Each telescopic tripod leg needs a body at the lower end of its outer tube, to guide and lock the next tube and take a brace. Volume: 600 a year.

Datum: leg axis and the outer tube's end; x points away from the tripod's column, z up the tube.
- Outer tube: 14 mm, with an end notch 3 mm wide and 3.5 mm deep on the +y side, which sets the angle.
- Sliding tube: 11 mm. A 12 mm sleeve on it must stop here.
- Cam lever: 7 mm wide, on a 2 mm rivet along x at y = -12.1, z = -7.5. It opens 90° and presses a rubber shoe, 7 by 8 by 3 mm, on the tube.
- Brace: 3 mm thick, 8 mm wide end, 2.5 mm rivet along y at x = -13.5, z = 16. It pulls with 25 N.
- A 3.5 mm cord runs down at x = 11.7.
- Axial leg load: 20 N.

The body joins two bores, two forks, a window and a cord channel on different axes. Powder printing in PA12 makes them together without side cores.

The outer tube is glued in a 14.2 mm socket, 23 mm deep, so the brace at z = 16 pulls within the glued length. A key fills the tube's notch and sets the angle. Below, an 11.3 mm bore guides the sliding tube for 14 mm. The step between the bores catches the 12 mm sleeve.

The lever turns between cheeks 14 mm across, in a 7.4 mm slot whose floor stops it when open. The shoe's window is 6.6 mm wide, so it pinches the 7 mm shoe and keeps it in place. The brace fork is 9 mm wide with a 3.4 mm slot. The cord snaps into its channel past a 2.8 mm mouth.

CAD program (build123d, mm):

```python
"""Upper lock."""

from math import cos, radians, sin
from build123d import *

TUBE_DS, TUBE_WALLS = (14, 11, 8), (0.9, 0.9, 1)
KEY_W, KEY_L, KEY_AT = 3, 3.5, 90  # the notches that clock cap and lock on the upper tube
GLUE = 0.2
PLAY = 0.3
BRACE_RIVET = 2.5
LEVER_RIVET = 2
LOCK_SEATS, LOCK_SOCKETS, LOCK_CLAMP, LOCK_TOP = (256, 279), (23, 9), 14, 9
LOCK_WALL, LOCK_RIB, LOCK_W, LOCK_PIN = 3.5, 5, 14, 7.5
LEVER_W = 7
CAM_REACH = 4.5
SHOE_W, SHOE_L, SHOE_T, SHOE_SQUEEZE = 7, 8, 3, 0.9  # the play of tube and rivet takes up a third of the squeeze
BRACE_W = 8
PLATE_T = 3
BRACE_AT = 240
BRACE_OFF = 13.5
FORK_W = 9
CORD_D = 3.5
CORD_AT_LOCK = 11.7
LEVER_OFF = SHOE_T - SHOE_SQUEEZE + CAM_REACH  # a lever's pin from the tube that it locks
UP = (Align.CENTER, Align.CENTER, Align.MIN)
X, Y, Z = Vector(1, 0, 0), Vector(0, 1, 0), Vector(0, 0, 1)


def polar(radius, angle, about=(0, 0)):
    return about[0] + radius * cos(radians(angle)), about[1] + radius * sin(radians(angle))


def facing(at, way):
    """The place at a point with its z along a direction."""
    return Plane(at, z_dir=way).location


def peg(at, way, d, length, mode=Mode.ADD):
    """A round boss on the piece that is being built."""
    with Locations(facing(at, way)):
        Cylinder(d / 2, length, align=UP, mode=mode)


def bore(at, way, d, depth):
    peg(at, way, d, depth, Mode.SUBTRACT)


def lead_in(at, way, d, size=0.4):
    """A chamfer at the mouth of a bore that runs from at along way."""
    with Locations(facing(at, way)):
        Cone(d / 2 + size, d / 2 - size, 2 * size, align=UP, mode=Mode.SUBTRACT)


def rivet_hole(middle, way, d, width):
    """A pivot's hole through a lug or fork of this width, with a lead-in at each end."""
    ends = [(Vector(middle) - Vector(way) * side * width / 2, Vector(way) * side) for side in (-1, 1)]
    bore(*ends[0], d + 0.2, width)
    for end in ends:
        lead_in(*end, d + 0.2, 0.3)


def slab(x, y, z, mode=Mode.ADD):
    """A block between two values on each axis."""
    with Locations((min(x), min(y), min(z))):
        Box(*(abs(b - a) for a, b in (x, y, z)), align=Align.MIN, mode=mode)


def outline(points, plane=Plane.XZ):
    with BuildSketch(plane) as sketch:
        with BuildLine():
            Polyline(*points, close=True)
        make_face()
    return sketch.sketch


def tube_key(z, gap=0, mode=Mode.ADD):
    """The notch in the upper tube's end at this height; less a gap, the key that fills it."""
    with BuildSketch(Plane((*polar(TUBE_DS[0] / 2 - TUBE_WALLS[0], KEY_AT), z), x_dir=Z, z_dir=polar(1, KEY_AT))) as key:
        SlotOverall(2 * KEY_L - 2 * gap, KEY_W - gap)
    extrude(key.sketch, 2 * TUBE_WALLS[0], both=not gap, mode=mode)


def cord_channel(radius, azimuth):
    """An upright channel, into which the supply cord is pushed past a narrower mouth."""
    with BuildSketch(Plane.XY.rotated((0, 0, azimuth))) as channel, Locations((radius, 0)):
        Circle(CORD_D / 2)
        Rectangle(CORD_D, 0.8 * CORD_D, align=(Align.MIN, Align.CENTER))
    extrude(channel.sketch, LOCK_CLAMP + LOCK_TOP, both=True, mode=Mode.SUBTRACT)


level = 0

held, r, top = TUBE_DS[level], TUBE_DS[level + 1] / 2, LOCK_SOCKETS[level]
half, pin = r + LOCK_WALL, r + LEVER_OFF
with BuildPart() as lock:
    with BuildSketch(Plane.XY.offset(-LOCK_CLAMP)):
        RectangleRounded(2 * half, 2 * half, half - 3.5)
        with Locations((LOCK_RIB, 0)):
            RectangleRounded(2 * half, 8, 3)
    extrude(amount=LOCK_CLAMP + LOCK_TOP)
    chamfer(lock.faces().sort_by(Axis.Z)[-1].edges(), 0.6)
    if level == 0:
        peg((0, 0, 0), Z, held + 3.4, top)
    cheek = [(0, -LOCK_CLAMP), (-pin - 1, -LOCK_CLAMP), (-pin - 4, -LOCK_PIN - 4), (-pin - 4, -LOCK_PIN + 4), (-half + 2, LOCK_TOP - 2), (0, LOCK_TOP - 2)]
    extrude(outline(cheek, Plane.YZ), LOCK_W / 2, both=True)
    slot, low = (-LEVER_W / 2 - 0.2, LEVER_W / 2 + 0.2), -LOCK_PIN - SHOE_L / 2
    slab(slot, (-half, -2 * half), (low, top), Mode.SUBTRACT)  # its floor stops the open lever
    slab(slot, (0.8 - half, -2 * half), (low, -LOCK_PIN + 5), Mode.SUBTRACT)
    slab(slot, (CAM_REACH + 0.8 - pin, -2 * half), (low, low + SHOE_L), Mode.SUBTRACT)
    slab((0.2 - SHOE_W / 2, SHOE_W / 2 - 0.2), (0, -half), (low, low + SHOE_L), Mode.SUBTRACT)  # this window pinches the shoe, and backs its whole depth
    rivet_hole((0, -pin, -LOCK_PIN), X, LEVER_RIVET, LOCK_W)
    if level == 0:  # the fork for the brace
        eye = LOCK_SEATS[0] - BRACE_AT
        slab((-BRACE_OFF, 0), (-FORK_W / 2, FORK_W / 2), (eye - 4.5, eye + 4.5))
        peg((-BRACE_OFF, -FORK_W / 2, eye), Y, 9, FORK_W)
        slab((-2 * BRACE_OFF, -BRACE_OFF + BRACE_W / 2 + 0.6), (-PLATE_T / 2 - 0.2, PLATE_T / 2 + 0.2), (eye - 6, top), Mode.SUBTRACT)
        rivet_hole((-BRACE_OFF, 0, eye), Y, BRACE_RIVET, FORK_W)
    bore((0, 0, 0), Z, held + GLUE, top)
    bore((0, 0, 0), -Z, 2 * r + PLAY, LOCK_CLAMP)
    lead_in((0, 0, top), -Z, held + GLUE, 0.3)
    lead_in((0, 0, -LOCK_CLAMP), Z, 2 * r + PLAY)
    if level == 0:
        tube_key(0, GLUE)
        cord_channel(CORD_AT_LOCK, 0)

result = lock.part
```
